The shoulder of our paint robot is closed by a cast aluminium cap, and you are to seal it. Measure from the shoulder axis, with x to the rear and y up.

Cap and housing share one outline: a circle of R115 about the axis and a lobe of R52 about (34, -110), joined by two tangent lines. The housing's machined rim runs 18 mm inward from that outline. A motor and a thick cable bundle pass inside, so the opening within the rim must stay free. Four M6 screws stand on R104, at 60°, 180°, 233° and 342°. Their torque alone sets the squeeze.

The seal meets overspray and thinner from outside and 2 mbar of air from inside, and must hold IP65. One per robot, 200 robots a year.

Both faces are stiff castings, so a firm gasket can be clamped directly. I choose expanded PTFE, which thinner does not attack, 1.5 mm thick and squeezed to about 1 mm by the screws.

The outside follows the shared outline, so no edge sticks out to catch paint. The inside is the same shape 18 mm further in: R97 round the axis and R34 in the lobe. This covers the rim fully and leaves the way for motor and cables free.

The four holes are Ø6.6. On R104 they keep at least 7.7 mm of gasket outside them and 3.6 mm inside. Their uneven angles and the lobe mean that the piece fits the housing in one position only.

A knife plotter cuts the piece from flat sheet in one pass. It must not go to a laser, whose heat turns PTFE into poisonous fumes.

CAD program (FreeCAD, mm):

```python
"""Shoulder gasket."""

import math
import FreeCAD as App
import Part
from FreeCAD import Vector

GASKET_T = 1.5
M6_CLEARANCE = 6.6
BARREL_R = 117
LOBE_AT, LOBE_R = (34, -110), 54
RIM_W = 18
CAP_SCREW_R = 104
CAP_SCREW_ANGLES = (60, 180, 233, 342)


def polar(r, angle, centre=(0, 0)):
    return Vector(centre[0] + r * math.cos(math.radians(angle)), centre[1] + r * math.sin(math.radians(angle)), 0)


def clearance(thickness):
    """The holes that these screws pass in a piece that lies on z = 0."""
    return [Part.makeCylinder(M6_CLEARANCE / 2, thickness + 1, polar(CAP_SCREW_R, a) - Vector(0, 0, 0.5))
            for a in CAP_SCREW_ANGLES]


def teardrop(r, lobe_r):
    """The shoulder's barrel with the lobe that the harness runs in."""
    toward = math.degrees(math.atan2(LOBE_AT[1], LOBE_AT[0]))
    spread = math.degrees(math.acos((r - lobe_r) / math.hypot(*LOBE_AT)))
    a, b = toward + spread, toward - spread
    barrel_a, barrel_b = polar(r, a), polar(r, b)
    lobe_a, lobe_b = polar(lobe_r, a, LOBE_AT), polar(lobe_r, b, LOBE_AT)
    outline = [
        Part.Arc(barrel_a, polar(r, toward + 180), barrel_b),
        Part.LineSegment(barrel_b, lobe_b),
        Part.Arc(lobe_b, polar(lobe_r, toward, LOBE_AT), lobe_a),
        Part.LineSegment(lobe_a, barrel_a),
    ]
    return Part.Face(Part.Wire([edge.toShape() for edge in outline]))


def cap_outline(inset=0):
    return teardrop(BARREL_R - 2 - inset, LOBE_R - 2 - inset)


t = GASKET_T
outline = cap_outline().extrude(Vector(0, 0, t))
opening = cap_outline(RIM_W).extrude(Vector(0, 0, t))

result = outline.cut(opening).cut(clearance(t))
Part.show(result)
```
